- Guides and carries the right side of a slide-in battery on a quadcopter's frame.
- Datum: top of the frame plate, body centre, y aft; the right side is negative x.
- Battery: 94 mm wide, underside 6 mm above the plate. A rib 4 x 4 mm runs along its foot, from x -47 to -51. It slides in from the tail.
- Tail opening at y 244: its edge lies at x -53.5 from 5 to 14 mm height, and at x -48.5 above that.
- Plate: M3 nuts at x -57.5, y -78, 78 and 205. Screw heads stand at (-55, 92) and at (-46.5, 136.2), each 1.7 mm high. The left rail is this one's mirror image; there the second screw is a clamp's bolt with a head 3 mm high, and a key must reach it.
- Load: half of 4.7 kg at 2.65 g, or 61 N, down; the battery must not lift out.
- Changed several times a day, with grit about. 200 a year.

A battery pushed in by hand from outside should find its own way. The rail is a C-shaped channel round the battery's rib, with 0.3 mm of play at the side and 0.5 mm above. Its floor carries the weight and its lip keeps the battery down.

Over the last 20 mm before the tail the channel flares: 2 mm down, 2.2 mm outward and 3.5 mm up. There it is nowhere narrower than the tail opening, so the rib meets no edge.

The channel, the flare and three feet in one piece would need several tools to mould or mill. At 200 a year I print it in PA12 powder. The side wall is 3 mm thick, the lip 2 mm and the floor 2 to 3 mm.

The feet are 6 mm high and take M3 screws from above. Recesses in the underside clear both screw heads, and a 4.5 mm hole through the floor lets a key reach the second one.

The model, in CadQuery:

```python
"""Right battery rail. Heights count from 21.52 mm below the top of the frame plate."""

import math
import cadquery as cq

ROTOR_X, ROTOR_Y, ARM_ANGLE = 419, 384, 36
M3_CLEAR = 3.4
BAY_KEY = (53.5, 35.5)
PLATE = 1.52
PLATE_Z = 20
PLATE_FACE = PLATE_Z + PLATE
CLAMP_AT = (-392, -447)
CLAMP_BOLT = 18.5
CROSS_Y = 92
CROSS_NODES = (-55, -28, 0, 28, 55)
PACK_HALF = 47
PACK_Z = 27.5
PACK_RIB = 4
RAIL_FRONT, RAIL_REAR, RAIL_FLARE, RAIL_WALL, RAIL_PLAY = -86, 240, 20, 3, 0.3
RAIL_FEET, RAIL_SCREW_X, FOOT = (-78, 78, 205), 57.5, 6
COS, SIN = math.cos(math.radians(ARM_ANGLE)), math.sin(math.radians(ARM_ANGLE))
# the inner clamp bolt of the rear left arm
CLAMP_SPOT = (
    ROTOR_X + CLAMP_AT[-1] * COS - CLAMP_BOLT * SIN,
    ROTOR_Y + CLAMP_AT[-1] * SIN + CLAMP_BOLT * COS,
)


def rail_section(y, flare):
    """The channel for a rib of the pack; flared, it is nowhere narrower than the opening in the tail."""
    floor = PACK_Z - 2 * flare
    wall = PACK_HALF + PACK_RIB + RAIL_PLAY + 2.2 * flare
    lip = PACK_Z + PACK_RIB + 0.5 + 3.5 * flare
    edge, back = PACK_HALF + 0.5 + 1.5 * flare, wall + RAIL_WALL
    points = [
        (PACK_HALF - 5, floor - 2),
        (PACK_HALF - 5, floor),
        (wall, floor),
        (wall, lip),
        (edge, lip),
        (edge, lip + 2),
        (back, lip + 2),
        (back, PLATE_FACE),
        (wall - 2, PLATE_FACE),
        (wall - 3, floor - 3),
    ]
    return cq.Wire.makePolygon([cq.Vector(x, y, z) for x, z in points], close=True)


def make_left_battery_rail():
    wall = PACK_HALF + PACK_RIB + RAIL_PLAY
    base = cq.Workplane("XY", origin=(0, 0, PLATE_FACE))
    sections = [
        rail_section(RAIL_FRONT, 0),
        rail_section(RAIL_REAR - RAIL_FLARE, 0),
        rail_section(RAIL_REAR, 1),
    ]
    rail = cq.Workplane(obj=cq.Solid.makeLoft(sections, True))

    inner, middle, outer = PACK_HALF - 2, wall + 1, RAIL_SCREW_X + 4
    for x0, x1, height in ((inner, middle, PACK_Z - 1 - PLATE_FACE), (middle, outer, FOOT)):
        feet = (
            base.pushPoints([((x0 + x1) / 2, y) for y in RAIL_FEET])
            .rect(x1 - x0, 10)
            .extrude(height)
        )
        rail = rail.union(feet)
    rail = rail.cut(
        base.pushPoints([(RAIL_SCREW_X, y) for y in RAIL_FEET]).circle(M3_CLEAR / 2).extrude(FOOT)
    )

    for spot, high in (((CROSS_NODES[-1], CROSS_Y), 2.3), (CLAMP_SPOT, 3.5)):  # clears the heads of the frame's screws
        rail = rail.cut(base.pushPoints([spot]).circle(8 / 2).extrude(high))
    # a key reaches the clamp's bolt
    return rail.cut(base.pushPoints([CLAMP_SPOT]).circle(4.5 / 2).extrude(BAY_KEY[1] - PLATE_FACE))


result = make_left_battery_rail().mirror("YZ")
```
